We need a cover for the battery opening under a delivery robot. Staff take it off to reach the battery's plugs.

Datum: the battery's centre in plan, x across, y rearward. The opening in the frame plate is 130 mm wide and runs from y = −80 to +80, then on through a bend at the back. The plugs sit on the battery's rear face at y = 79, between x = −20 and 16, and their leads loop back to about y = 110.

Two bars, 20 mm wide, cross below the plate at y = ±52 and carry the battery. Their undersides are 29 mm above the floor. Their own screws, heads 7.6 mm across at x = ±90, must stay in place when the cover is off. M4 threads for the cover lie above the bars at (±74, ±52).

Nothing may hang lower than 20 mm above the floor. Expect mopped floors and an occasional 100 N knock. 2,000 a year.

The bars carry the battery, so this is only a cover, and a flat laser-cut plate of 4 mm 5052 aluminium does the job. It doesn't rust over wet floors.

It measures 166 by 174 mm. At 83 mm from the centre its sides stop 3 mm short of the bar screws' heads, so the battery stays held when the hatch comes off. A tongue 70 mm wide runs back to y = 127 and covers the plugs and the loop of their leads.

A 100 N knock on the tongue's tip bends its root, 40 mm away: 4,000 N mm over 70 × 4² / 6 = 187 mm³ is 21 MPa, which is little for this alloy.

Four countersunk M4 screws leave nothing below the plate, so its underside is the lowest point at 25 mm above the floor. The outer corners have 8 mm radii, and the plate is tumbled because hands hold its edges.

The model, in FreeCAD:

```python
"""Battery hatch."""

import FreeCAD as App
import Part
from FreeCAD import Vector

BOTH = (1, -1)
CLEAR = {3: 3.4, 4: 4.5, 5: 5.5, 6: 6.6, 10: 10.5}
BAR_PITCH = 104
HATCH, HATCH_TONGUE, HATCH_SCREWS, SINK_D = (166, 174, 4), (70, 80), (148, BAR_PITCH), 9  # countersinks for ISO 10642 M4


def corners(width, depth, about=(0, 0)):
    return [(about[0] + i * width / 2, about[1] + k * depth / 2) for i in BOTH for k in BOTH]


def rounded_plate(width, depth, radius, y=0):
    """A plate with its top at z = 0, centred on (0, y), with rounded corners."""
    plate = Part.makeBox(width, depth, HATCH[2], Vector(-width / 2, y - depth / 2, -HATCH[2]))
    upright = [e for e in plate.Edges if e.BoundBox.ZLength > HATCH[2] / 2]
    return plate.makeFillet(radius, upright)


hatch = rounded_plate(*HATCH[:2], 8)
tongue = rounded_plate(*HATCH_TONGUE, 8, y=HATCH[1] / 2)  # covers the battery's plugs
hatch = hatch.fuse(tongue).removeSplitter()

sink_depth = (SINK_D - CLEAR[4]) / 2  # 90 degree countersink
for x, y in corners(*HATCH_SCREWS):
    point = Vector(x, y, -HATCH[2])
    hole = Part.makeCylinder(CLEAR[4] / 2, HATCH[2] + 1, point)
    sink = Part.makeCone(SINK_D / 2, CLEAR[4] / 2, sink_depth, point)
    hatch = hatch.cut(hole).cut(sink)

result = hatch
Part.show(result)
```
